A toy robot's two eyes are glowing red domes, each lit by a 3 mm LED on its axis and wired from behind; 400,000 are needed a year. Each fills a 19.4 mm round hole in the ABS head, against a flat seat on the inside, and because the face curves away sideways, and also up and down, the head's surface lies about 10.7 mm in front of that seat at the hole's inboard edge, 3.6 mm at the outboard edge, 7.2 mm at the top and 5.5 mm at the bottom, mirrored for the other eye. Children's fingernails must not be able to pull it out.

The face slopes across the hole, so a dome centred on the hole would stand far out on one side. I move the centre of a sphere of 13.8 mm radius 3.2 mm inboard. The rim then stands a little under 1 mm proud at the inboard and outboard edges, but 1.5 mm at the top and 3.2 mm at the bottom, where the face curves back under the eye. A fingernail can reach the lens's side there, but finds no edge to hook behind. The shape is the same above and below its middle, so one lens turned half round serves the other eye. But a round flange in a round hole can be glued in at any turn: half a turn wrong, the lens's rim stands nearly 8 mm out at the outboard edge. So the flange has a notch 2 mm wide and 1 mm deep in its outboard edge. I ask the head's designer for a rib to match on each seat, 1.8 mm wide and 1 mm high, from 10.3 mm off the hole's axis outward. A lens that is turned wrong then rides on the rib and can't reach its seat. Without the rib, the notch only shows which side goes outboard.

It is moulded in a clear, red-tinted ABS, which can be cemented to the head. A flange 22.2 mm across sits behind the seat, so a pull from outside meets plastic and not just glue.

The dome is a 1.4 mm shell. A tube inside, 5.2 mm across with a 3.15 mm bore, holds the LED on the axis. Round it, sixteen small pits 0.3 mm deep break up the light into a ring of facets.

The part in build123d (millimetres):

```python
"""Eye lens, placed as the left eye. Its axis is y and it looks toward -y; the head's seat lies at y = -28, and outboard is +x."""

import math
from functools import cache
from build123d import *

DRAFT = 1  # degrees
BORE_DRAFT = 0.6  # degrees, on the dome's side and the LED's bore
CEMENT = 0.05  # bond line
REAR = -1
BEAD_D = 1.6
BEAD_DEEP = 0.3
FLANGE_W, FLANGE_T = 1.6, 1.2  # of the flange, inside the head
EYE_D = 19
EYE_BALL = (3.2, 27.2, 13.8)  # the dome's centre lies inboard and forward; its radius
EYE_FACETS, EYE_FACET_R = 16, 6.4  # a ring of pits inside the dome
EYE_SEAT, EYE_LED_Y = 28, 31
EYE_NOTCH = (2, 1)  # in the flange's outboard edge, wide and deep; the rib asked for on the head's seat is to key the lens's turn there
LED_SOCKET = (5.2, 3.1)  # outside and bore, for a 3 mm LED


def peg(at, way, d, length, draft=0.0):
    """A round pin of diameter d at its start; it narrows by the draft, or widens if that is negative."""
    plane = Plane(origin=at, z_dir=way)
    if not draft:
        return Solid.make_cylinder(d / 2, length, plane)
    return Solid.make_cone(d / 2, d / 2 - length * math.tan(math.radians(draft)), length, plane)


def corners(u0, u1, v0, v1):
    return [(u0, v0), (u1, v0), (u1, v1), (u0, v1)]


def grown(points, by):
    """The closed outline moved outward."""
    turn = math.copysign(1, sum(a[0] * b[1] - a[1] * b[0] for a, b in zip(points, points[1:] + points[:1])))
    out = []
    for a, p, b in zip(points[-1:] + points, points, points[1:] + points[:1]):
        s, t = (Vector(p) - Vector(a)).normalized(), (Vector(b) - Vector(p)).normalized()
        move = (s + t) * (turn * by / (1 + s.dot(t)))
        out.append((p[0] + move.Y, p[1] - move.X))
    return out


def outline(points, plane, level, smooth=False):
    spots = [plane.from_local_coords((u, v, level)) for u, v in points]
    return Wire([Edge.make_spline(spots, periodic=True)]) if smooth else Wire.make_polygon(spots)


def prism(points, plane, start, end, draft=0.0, grow=0.0, smooth=False):
    """An outline on the plane, drawn out from start to end; it narrows by the draft on the way."""
    first = outline(grown(points, grow), plane, start, smooth)
    if not draft:
        return Solid.extrude(Face(first), plane.z_dir * (end - start))
    last = grown(points, grow - abs(end - start) * math.tan(math.radians(draft)))
    if smooth:
        return Solid.make_loft([first, outline(last, plane, end, smooth)], ruled=True)
    low, high = ([plane.from_local_coords((u, v, w)) for u, v in ring] for ring, w in ((grown(points, grow), start), (last, end)))
    sides = [Face(Wire.make_polygon([low[k - 1], low[k], high[k], high[k - 1]])) for k in range(len(low))]
    return Solid(Shell([Face(first), Face(Wire.make_polygon(high)), *sides])).fix()


def solid(shape):
    return max(shape.solids(), key=lambda s: s.volume)


def common(shape, *others):
    for other in others:
        shape = Compound((shape & other).solids())
    return shape


def beyond(plane, level, way):
    """All that lies on one side of a level over the plane."""
    return prism(corners(-300, 300, -300, 300), plane, level, level + way * 300)


def ball(at, radius, poles=(1, 0, 0), seam=(0, 0, -1)):
    return Solid.make_sphere(radius, Plane(at, seam, poles))


def flats(sides, across, turn=0):
    """The corners of a regular polygon, from its size across the flats."""
    radius = across / 2 / math.cos(math.pi / sides)
    return [(radius * math.cos(a), radius * math.sin(a)) for a in (math.radians(turn + k * 360 / sides) for k in range(sides))]


def y_peg(spot, start, end, d, draft=0.0):
    """A pin along y through (x, z)."""
    return peg((spot[0], start, spot[1]), (0, math.copysign(1, end - start), 0), d, abs(end - start), draft)


BACKWARD = (0, 1, 0)
UP = (0, 0, 1)


def eye_body(grow):
    """The left eye's dome about its own axis."""
    inboard, forward, radius = EYE_BALL
    return common(ball((-inboard, -forward, 0), radius + grow, UP, BACKWARD), y_peg((0, 0), -EYE_SEAT + 2, -45, EYE_D + 0.2 + 2 * grow, BORE_DRAFT))


@cache
def make_eye_lens():
    (wide, deep), edge = EYE_NOTCH, EYE_D / 2 + FLANGE_W
    with BuildPart() as lens:
        add(eye_body(0))
        add(y_peg((0, 0), -EYE_SEAT + CEMENT, -EYE_SEAT + 3, EYE_D + 2 * FLANGE_W))  # flange
        add(beyond(Plane.XZ, EYE_SEAT - FLANGE_T, REAR), mode=Mode.SUBTRACT)
        add(prism(corners(edge - deep, edge + 1, -wide / 2, wide / 2), Plane.XZ, EYE_SEAT - FLANGE_T - 1, EYE_SEAT + 1), mode=Mode.SUBTRACT)  # notch
        add(eye_body(-1.4) - y_peg((0, 0), -EYE_LED_Y, -45, LED_SOCKET[0], -DRAFT), mode=Mode.SUBTRACT)
        add(common(Compound([y_peg(spot, -EYE_LED_Y, -45, BEAD_D) for spot in flats(EYE_FACETS, 2 * EYE_FACET_R)]), eye_body(BEAD_DEEP - 1.4)), mode=Mode.SUBTRACT)
        add(y_peg((0, 0), -EYE_LED_Y + 1, -EYE_LED_Y - 7.5, LED_SOCKET[1] + 0.05, BORE_DRAFT), mode=Mode.SUBTRACT)
    return solid(lens.part)


result = make_eye_lens()
```
